This filling lies in the starboard leg of a moulded rescue buoy. It must bed the battery unit against landing shocks and displace at least 4 litres, so that a holed buoy still floats. Distances run forward from the leg's end face, a moulded wall 3 mm thick with a 105 mm hole sawn in it; a ring of 100 mm bore is welded over the hole after the filling is in. The cavity starts at 3 mm, about 131 mm round. It is 145 x 210 mm (wide x high) at 90 mm and 160 x 192 mm at about 260 mm, and a rope-hole recess dents its outboard side at 138 mm. The battery lies from 90 to 350 mm. With its tray and straps it is 52 mm wide and reaches from 46 mm below the leg's axis to 45 mm above. It slides in through a 100 mm bore at the leg's end, and the last 55 mm must stay clear to that diameter for leads and other equipment. Two signal leads, 4.5 and 3 mm thick, pass on the inboard side, 24 and 30 mm above the axis. 600 a year.

The cavity is wider inside than at its opening, so no finished block could be fitted. I pour rigid closed-cell polyurethane of 150 kg/m³ into the leg round a former. The leg's taper and the rope-hole recess then key it in place.

It fills the leg from the end to 270 mm forward, about 4.8 litres. Its lift is 4.8 x (1.025 - 0.15) = 4.2 kg.

The pocket follows the section of battery and tray with 0.5 mm of play outside the straps, so the foam supports 180 of the battery's 260 mm on all sides. A groove 16 mm high runs 7 mm deeper on the inboard side for the leads. Behind the battery the pocket opens in a cone, from 80 to 55 mm forward of the end face, into a 100 mm bore. The cone guides the tray's front end in. Everything widens toward the opening or stays parallel, so the former draws straight out.

The model, in CadQuery:

```python
"""Starboard foam. Rigid closed-cell polyurethane of 150 kg/m3, poured into the leg round a former. It beds the pack all round, is keyed by the line hole's recess, and keeps a holed buoy from sinking.
A station is a distance aft of the buoy's bow tip. In the finished part z is the station: the leg's end face is at z = 770, and the brief's distances run from there toward lower z. The leg's axis is x = y = 0, with x outboard and y up."""

import math
import cadquery as cq

HALF_HEIGHT = 110  # at the ridge and at the aft line holes, on which it stands ashore; the slim waist between them lets it float deep
HULL_WALL = 3
HULL_DRAFT = 2
LEG_X = 279
COLLAR_STATION, COLLAR_D = 770, 137
HULL_ROWS = [
    ((0, 327), (0, 0), HALF_HEIGHT, 76, 68, 74, 72),
    ((46, 332), (85, 15), HALF_HEIGHT, 76, 68, 74, 72),
    ((98, 350), (184, 80), 109, 74, 70, 74, 72),
    ((143, 380), (277, 200), 105, 70, 68, 66, 58),
    ((177, 419), (331, 319), 97, 64, 62, 56, 48),
    ((194, 462), (356, 420), 95, 62, 58, 54, 48),
    ((196, 518), (362, 506), 99, 68, 60, 58, 56),
    ((198, 592), (361, 592), 106, 74, 68, 68, 66),
    ((204, 680), (355, 680), 108, 74, 74, 74, 72),
    ((LEG_X - COLLAR_D / 2, COLLAR_STATION), (LEG_X + COLLAR_D / 2, COLLAR_STATION), COLLAR_D / 2, COLLAR_D / 2, 55, 55, 55),
]
LINE_HOLES = [(0, 23, 90), (204, 135, 38), (326, 382, 13), (337, 632, -4)]
LINE_HOLE_D, LUG_T = 22, 20.4
RIM_FILL, END_FILL, MOUTH_FILL = 2.1, 1.8, 2.4  # the melt rounds off the corners inside
RECESS_R, RECESS_OUT, RECESS_FLOOR_R, RECESS_DRAFT = 39, 25, 4, 2
FOAM_STATION, POCKET_PLAY, FUNNEL = 500, 0.5, (10, 35)  # the level to which it rises; the funnel's ends behind the pack
GROOVE_X, GROOVE_Y, GROOVE_W, GROOVE_H, GROOVE_R = 28.5, 27, 10, 16, 4  # for the signal leads, inboard of the pack
RING_BORE = 100
PACK_W, PACK_H, PACK_L, PACK_R, PACK_STATION = 50, 78, 260, 8, 420
PACK_END = PACK_STATION + PACK_L
TRAY_FLOOR = -35
TRAY_T = 2
TRAY_EDGE_R = 0.5
PIPE_D = 8
PIPE_X = 9
PIPE_PLAY = 0.2
CHANNEL_WALL = 1.5
CHANNEL_MOUTH = 5.5
PIPE_Y = TRAY_FLOOR - CHANNEL_WALL - (PIPE_D + PIPE_PLAY) / 2
CHANNEL_R = (PIPE_D + PIPE_PLAY) / 2 + CHANNEL_WALL
PAD_T = 1
PAD_SQUEEZE = 0.2
PACK_Y = TRAY_FLOOR + PAD_T - PAD_SQUEEZE + PACK_H / 2
STRAP_T = 1


def tan(angle):
    return math.tan(math.radians(angle))


def arch(row, hand):
    """Points over the upper half of a hull section, from its inner edge to its outer edge."""
    (x0, s0), (x1, s1), high, crest, inner, outer, deck = row
    a, b = cq.Vector(hand * x0, -s0, 0), cq.Vector(hand * x1, -s1, 0)
    wide, rise_in, rise_out = (b - a).Length, high * inner / 100, high * outer / 100
    at = lambda across, z: a + (b - a) * (across / wide) + cq.Vector(0, 0, z)
    inside = cq.Edge.makeBezier([a, at(tan(HULL_DRAFT) * rise_in, rise_in), at(crest * (1 - inner / 100), high), at(crest, high)])
    outside = cq.Edge.makeBezier([at(crest, high), at(crest + (wide - crest) * deck / 100, high), at(wide - tan(HULL_DRAFT) * rise_out, rise_out), b])
    return stepped(inside, 1, 6)[:-1] + stepped(outside, 1, 8)


def stepped(edge, end, steps):
    """Points at even steps of a curve's parameter, which runs from 0 to end, so closer together where it bends."""
    return [edge.positionAt(end * k / steps, mode="parameter") for k in range(steps + 1)]


def batten(points):
    return cq.Edge.makeSpline(list(points), parameters=[float(k) for k in range(len(points))])


def faired(sections, steps):
    """More sections, on battens laid through the given ones."""
    spans = len(sections) - 1
    return list(zip(*(stepped(batten(line), spans, steps * spans) for line in zip(*sections))))


def inset(sections, depth):
    """The same net of points, moved square to its surface."""
    ribs, lines = [batten(s) for s in sections], [batten(s) for s in zip(*sections)]
    return [
        [
            p + ribs[i].tangentAt(float(j), mode="parameter").cross(lines[j].tangentAt(float(i), mode="parameter")).normalized() * depth
            for j, p in enumerate(s)
        ]
        for i, s in enumerate(sections)
    ]


def lofted(sections):
    return cq.Solid.makeLoft([cq.Wire.assembleEdges([batten(s), cq.Edge.makeLine(s[-1], s[0])]) for s in sections])


def horseshoe(wall):
    """The room inside a quarter of the plain body, lofted from the centre line round to the leg's end."""
    sections = faired([arch(row, -1) for row in HULL_ROWS[:0:-1]] + [arch(row, 1) for row in HULL_ROWS], 2)
    sections = inset([stepped(batten(s), len(s) - 1, 21) for s in sections], wall)
    sections[-1] = [cq.Vector(p.x, wall - COLLAR_STATION, p.z) for p in sections[-1]]
    return lofted([[cq.Vector(s[0].x, s[0].y, 0), *s[1:-1], cq.Vector(s[-1].x, s[-1].y, 0)] for s in sections[len(sections) // 2:]])


def line_recess(wall):
    cone = cq.Solid.makeCone(
        RECESS_R + wall, RECESS_R + wall + HALF_HEIGHT * tan(RECESS_DRAFT), HALF_HEIGHT,
        cq.Vector(RECESS_OUT, 0, LUG_T / 2 - wall), cq.Vector(0, 0, 1),
    )
    return cq.Workplane(obj=cone).faces("<Z").edges().fillet(RECESS_FLOOR_R + wall)


def line_hole(wall):
    """The sleeve round the hole, which thickens toward the rim at its ends."""
    floor = LUG_T / 2 - wall
    rings = [
        cq.Wire.makeCircle(LINE_HOLE_D / 2 + wall + z * tan(HULL_DRAFT) + fill, cq.Vector(fill, 0, z), cq.Vector(0, 0, 1))
        for z, fill in ((-1, 0), (floor - 1.6, 0), (floor + MOUTH_FILL, MOUTH_FILL))
    ]
    return cq.Workplane(obj=cq.Solid.makeLoft(rings, True))


def leg_end(wall):
    """The room inside the starboard leg behind the level of its foam, about its axis, so that z is the station."""
    x, station, way = LINE_HOLES[-1]  # the only one in the foam
    placed = lambda body: body.rotate((0, 0, 0), (0, 0, 1), way).translate((x, -station, 0))

    behind = cq.Workplane("XY").box(300, 300, 300).translate((LEG_X, -FOAM_STATION - 150, 0))
    upper = cq.Workplane(obj=horseshoe(wall)).intersect(behind)

    # the recess meets the hull in free curves, its own faces meet in circles
    upper = upper.cut(placed(line_recess(wall)))
    upper = (
        upper.edges()
        .filter(lambda e: e.geomType() != "CIRCLE" and e.Center().z > 1 and abs(e.Center().y + station) < 2 * RECESS_R)
        .fillet(RIM_FILL)
    )
    upper = upper.cut(placed(line_hole(wall)))
    upper = upper.faces("<Y").edges(">Z").fillet(END_FILL)

    # the skin of both quarters, without the faces on the plane of symmetry
    skin = [f for f in upper.faces().vals() if f.Center().z > 0.01]
    room = cq.Solid.makeSolid(cq.Shell.makeShell(skin + [f.mirror("XY") for f in skin]))
    return cq.Workplane(obj=room).translate((-LEG_X, 0, 0)).rotate((0, 0, 0), (1, 0, 0), -90)


def pack_bundle():
    """The corners of the section of pack and tray, round which the straps lie."""
    x, top, edge, lip = PACK_W / 2, PACK_Y + PACK_H / 2, TRAY_FLOOR - TRAY_T, PIPE_X + PIPE_D / 2
    # the lowest point of the channels' rounded lips
    keel = PIPE_Y - math.sqrt((CHANNEL_R - TRAY_EDGE_R) ** 2 - (CHANNEL_MOUTH / 2 + TRAY_EDGE_R) ** 2) - TRAY_EDGE_R
    return [(-x, top), (-x, edge), (-lip, keel), (lip, keel), (x, edge), (x, top)]


def pocket_former(end):
    """The room of the starboard drive unit, as far as this station: a pocket, a groove for its leads, and a funnel that leads the tray in."""
    throat, mouth = (PACK_END + behind for behind in FUNNEL)
    room = STRAP_T + POCKET_PLAY
    level = cq.Workplane("XY", origin=(0, 0, FOAM_STATION))
    pocket = (
        level.polyline(pack_bundle()).close()
        .offset2D(room, "intersection")
        .extrude(mouth - FOAM_STATION)
        .edges("|Z").edges("not >Y").fillet(TRAY_EDGE_R + room)
        .edges("|Z").edges(">Y").fillet(PACK_R + room)
    )
    groove = (
        level.center(GROOVE_W / 2 - GROOVE_X, GROOVE_Y)
        .rect(2 * GROOVE_W, GROOVE_H)
        .extrude(mouth - FOAM_STATION)
        .edges("|Z").fillet(GROOVE_R)
    )
    funnel = (
        cq.Workplane("XZ")
        .polyline([(0, throat), (PACK_W / 2, throat), (RING_BORE / 2, mouth), (RING_BORE / 2, end), (0, end)])
        .close()
        .revolve(360, (0, 0, 0), (0, 1, 0))
    )
    return pocket.union(groove).union(funnel)


result = leg_end(HULL_WALL).cut(pocket_former(COLLAR_STATION))
```
